For transport, each arm of a drone folds flat against the airframe and is pressed by hand into a rubber-lined clip. This part holds that lining out from a side rail.

- Rail: an upright face with two 4.5 mm holes, 24 mm above and below the datum; M4 screws come through from behind.
- Arm: a 45 mm tube running along the rail, its axis 119 mm out from the face and 66 mm above the datum. It enters from outside, moving towards the rail. The same part, turned over, also serves tubes 66 mm below.
- Lining: rubber, 62 mm outside, with bonded flanges of 72 mm diameter on both sides and a mouth facing outwards.
- A 14 mm lead bundle runs along the rail at datum height, its middle 9 mm from the face.
- Road jolts: 200 N up or down.
- 1,200 a year.

All the loads lie in one upright plane, so a flat plate set across the rail is enough: 8 mm 6061-T6, laser-cut, tumbled and anodised. The thickness comes from the foot, where M4 threads are tapped into the cut edge and keep 2 mm of metal on either side.

The jolt makes 200 N x 119 mm = 24 N m at the rail. With screws 48 mm apart that is about 500 N of pull on one, which M4 takes easily. A notch 17 mm deep and 20 mm high lets the lead bundle pass under the foot.

The ring is 7 mm wide round the 62 mm bore, enough land for the lining's flange. Its mouth opens 54.7 mm at the narrowest, so that the metal stays 4.8 mm clear of the tube on each side and only rubber touches the carbon. A window in the web saves weight.

CAD program (CadQuery, mm):

```python
"""Clip bracket."""

import math
import cadquery as cq

SIDES = (1, -1)
PITCH = {3: 0.5, 4: 0.7, 5: 0.8, 6: 1.0, 8: 1.25, 10: 1.5, 12: 1.75, 20: 1.5}
HINGE_X = 304
HINGE_Y = 220
ARM_ANGLE = 53
FRONT_Z = 525
FRONT_LEAN = 5
PIN = (0, 38)
RAIL_Y = 150
RAIL_T = 12
RAIL_Z = 478
RAIL_SLOPE = 0.27
CLIP_T = 8
CLIP_SCREW = 24
CLIP_R = 31
JAW_MOUTH = 40
CLIP_FRONT_X = 20
CLIP_REACH = HINGE_Y + PIN[1] * (1 + math.cos(math.radians(ARM_ANGLE))) - RAIL_Y - RAIL_T
CLIP_RISE = FRONT_Z + math.tan(math.radians(FRONT_LEAN)) * (HINGE_X - CLIP_FRONT_X) - RAIL_Z - RAIL_SLOPE * CLIP_FRONT_X


def outline(points):
    """A polygon; a third number rounds that corner."""
    corners = [tuple(p[:2]) for p in points]
    sketch = cq.Sketch().polygon(corners + corners[:1])
    for p in points:
        if len(p) > 2:
            sketch = sketch.reset().vertices(cq.selectors.NearestToPointSelector((p[0], p[1], 0))).fillet(p[2])
    return sketch.reset()


def prism(points):
    return cq.Workplane("XY").placeSketch(outline(points)).extrude(CLIP_T)


def tapped(body, d, points, depth):
    """A blind thread from the YZ plane, drilled three pitches deeper."""
    thread = cq.Workplane("YZ").pushPoints(points).circle(d / 2).extrude(depth)
    drill = cq.Workplane("YZ", origin=(depth, 0, 0)).pushPoints(points).circle((d - PITCH[d]) / 2).extrude(3 * PITCH[d])
    return body.cut(thread).cut(drill)


piece = prism([(0, -32), (16, -32, 14), (CLIP_REACH, CLIP_RISE - CLIP_R - 6), (CLIP_REACH - 26, CLIP_RISE + 26), (52, 42, 60), (14, 32, 30), (0, 32)])

clip = cq.Workplane("XY", origin=(CLIP_REACH, CLIP_RISE, 0))
mouth = (JAW_MOUTH + 12) / 2
piece = (
    piece.union(clip.circle(CLIP_R + 7).extrude(CLIP_T))
    .cut(clip.circle(CLIP_R).extrude(CLIP_T))
    .cut(
        clip.polyline([(0, -mouth), (13, -mouth), (45, -mouth - 26), (45, mouth + 26), (13, mouth), (0, mouth)])
        .close()
        .extrude(CLIP_T)
    )
)

piece = piece.cut(prism([(28, -12, 5), (88, 28, 4), (76, 44, 4), (58, 30, 20), (28, 22, 5)]))
piece = piece.cut(prism([(-10, -10, 8), (17, -10, 8), (17, 10, 8), (-10, 10, 8)]))  # way for the leads along the rail
piece = tapped(piece, 4, [(s * CLIP_SCREW, CLIP_T / 2) for s in SIDES], 10)

result = piece
```
